On a metronome's pendulum shaft sits the piece that lets the escape wheel through, half a tooth a beat, and takes its push. Distances run backward from a 2.5 mm shoulder on the shaft.

Behind the shoulder is a seat 2.03 mm in diameter and 4.6 long; the rear bearing begins 0.6 mm after it. The escape wheel's axis crosses at right angles, 2.5 mm behind the shoulder and 10.3 below the shaft. The wheel is brass, 1 mm thick, centred under the shaft, with 9 teeth of 8 mm tip radius. The upper teeth move forward.

The pendulum swings 21 to 27° each way, 50° at the stops. The push should come near the middle of the swing, and the wheel should all but stand for the rest. Tooth force is about 0.02 N. It runs dry. After assembly it must be possible to turn the piece on the shaft to even the beat. 60,000 a year.

The upper teeth pass 2.3 mm below the shaft and half a tooth pitch is 8 × 20° = 2.8 mm, so I set two blades 2.8 mm apart, one to each side. They reach 3.2 mm from the axis, and the 3.9 mm hub between them clears the teeth by 0.35 mm.

Each blade has a 45° ramp ending 0.7 mm from the middle. A tooth half a millimetre either side of centre reaches it at 5° before the middle, since 0.5 + 2.3 × sin 5° = 0.7. At 10° past, a tooth lands 0.2 mm beyond the other ramp: the same tooth from the rear blade to the front one, the next tooth on the rear one. The blade's face slopes 6°, which offsets what rubbing does to the tempo.

Acetal runs dry on brass. Both faces are moulded in the same half of the tool, so their spacing holds. The bore is reamed to 2.0 mm for a friction fit on 2.03, and a 1 mm rib on top gives a tool something to hold while the beat is set.

The part in CadQuery (millimetres):

```python
"""Pallet. Two blades, half a tooth apart, that run dry on the brass teeth. A tooth lands on a blade's face 10 degrees past the middle,
and pushes on its ramp from 5 degrees before the middle on the way back. The face's slope offsets what rubbing does to the tempo.
It is a friction fit on the shaft: a key holds its rib while the rod is pushed round to even the beat.
Here z runs forward along the shaft and y up. z = 0 is the foot of the rear blade's ramp, and the shaft's shoulder is at z = 4.2."""

from math import radians, tan
import cadquery as cq


def rise(run, angle):
    return run * tan(radians(angle))


SHAFT_D = 2
PALLET_T, PALLET_R, PALLET_HUB_D, PALLET_PITCH, PALLET_END, PALLET_RIB = 1, 3.2, 3.9, 2.8, 0.4, 3
RAMP_X, RAMP_TIP, RAMP_ANGLE, LOCK_ANGLE = 0.7, 0.05, 45, 6
RAMP_LIFT = rise(RAMP_X - RAMP_TIP, RAMP_ANGLE)


def peg(d, length):
    """A round boss or hole along the shaft, from the pallet's low end."""
    return cq.Workplane("XY", origin=(0, 0, -PALLET_END)).circle(d / 2).extrude(length)


reamed = True

length = PALLET_PITCH + PALLET_T + 2 * PALLET_END
blade = [(RAMP_TIP, RAMP_LIFT), (RAMP_X, 0), (PALLET_R + 1, -rise(PALLET_R + 1 - RAMP_X, LOCK_ANGLE)), (PALLET_R + 1, PALLET_T), (RAMP_TIP, PALLET_T)]

blades = (
    cq.Workplane("XZ")
    .polyline(blade).close()
    .polyline([(-x, z + PALLET_PITCH) for x, z in blade]).close()
    .extrude(PALLET_R + 1)
    .intersect(peg(2 * PALLET_R, length))
)
rib = (
    cq.Workplane("XY", origin=(0, 0, -PALLET_END))
    .center(0, PALLET_RIB / 2)
    .rect(PALLET_T, PALLET_RIB)
    .extrude(length)
)
pallet = (
    peg(PALLET_HUB_D, length)
    .union(rib)
    .union(blades)
    .cut(peg(SHAFT_D if reamed else SHAFT_D - 0.4, length))
)

result = pallet
```
